Behind the first motor of a wall-mounted robot arm is a cable chamber, open on the side away from the wall. It needs a removable cover against direct spray and stray tools.

Measure from the motor's axis, x toward the front. The chamber's rim is milled flat. Its side walls stand at y = ±100 outside, its rear wall follows a 182 mm radius about the axis, the corners between them are rounded to 6 mm outside, and the walls are 10 thick. A bridge crosses the rim from x = −106 to −92; the milled face ends at x = −90, where the casting steps up by 3. M4 threads are at (−99, 0), (−99, ±95), (−148, ±95) and (−177, 0).

A fitter may lean on it with 200 N. The arm swings at 145°/s, so it must not rattle. We build 300 arms a year.

A flat sheet is enough, because the rim is flat all round. I cut it by laser from 2.5 mm DC01 and paint it.

The open span between bridge and rear wall is 66 mm. Taking a strip as wide as it is long, 200 N in the middle gives 200 × 66 / 4 / 68.8 = 48 MPa, so a hand doesn't dent it.

The outline follows the casting: straight sides 200 apart, the 182 radius behind and 6 mm rear corners, so no edge stands out to catch a sleeve. The front edge is straight at x = −91. That covers the bridge and stays 1 clear of the step in the casting. Six 4.5 mm holes match the threads; three of them hold the front edge down on the bridge, where it might otherwise rattle.

The model, in CadQuery:

```python
"""Column cover."""

from math import sqrt
import cadquery as cq

CLEARANCE = {3: 3.4, 4: 4.5, 5: 5.5, 6: 6.6, 8: 9, 10: 11, 16: 18}
TUB_HALF = 100
TUB_REAR = 182
TUB_COVER_EDGE, TUB_COVER_THICK = -91, 2.5
TUB_COVER_SCREWS = [(-99, -95), (-99, 0), (-99, 95), (-148, -95), (-148, 95), (-177, 0)]

corner = -sqrt(TUB_REAR**2 - TUB_HALF**2)

cover = (
    cq.Workplane("XY")
    .moveTo(TUB_COVER_EDGE, TUB_HALF)
    .lineTo(corner, TUB_HALF)
    .threePointArc((-TUB_REAR, 0), (corner, -TUB_HALF))
    .lineTo(TUB_COVER_EDGE, -TUB_HALF)
    .close()
    .extrude(TUB_COVER_THICK)
    .edges("|Z")
    .edges("<X")
    .fillet(6)
    .faces(">Z")
    .workplane(origin=(0, 0, 0))
    .pushPoints(TUB_COVER_SCREWS)
    .hole(CLEARANCE[4])
)

result = cover
```
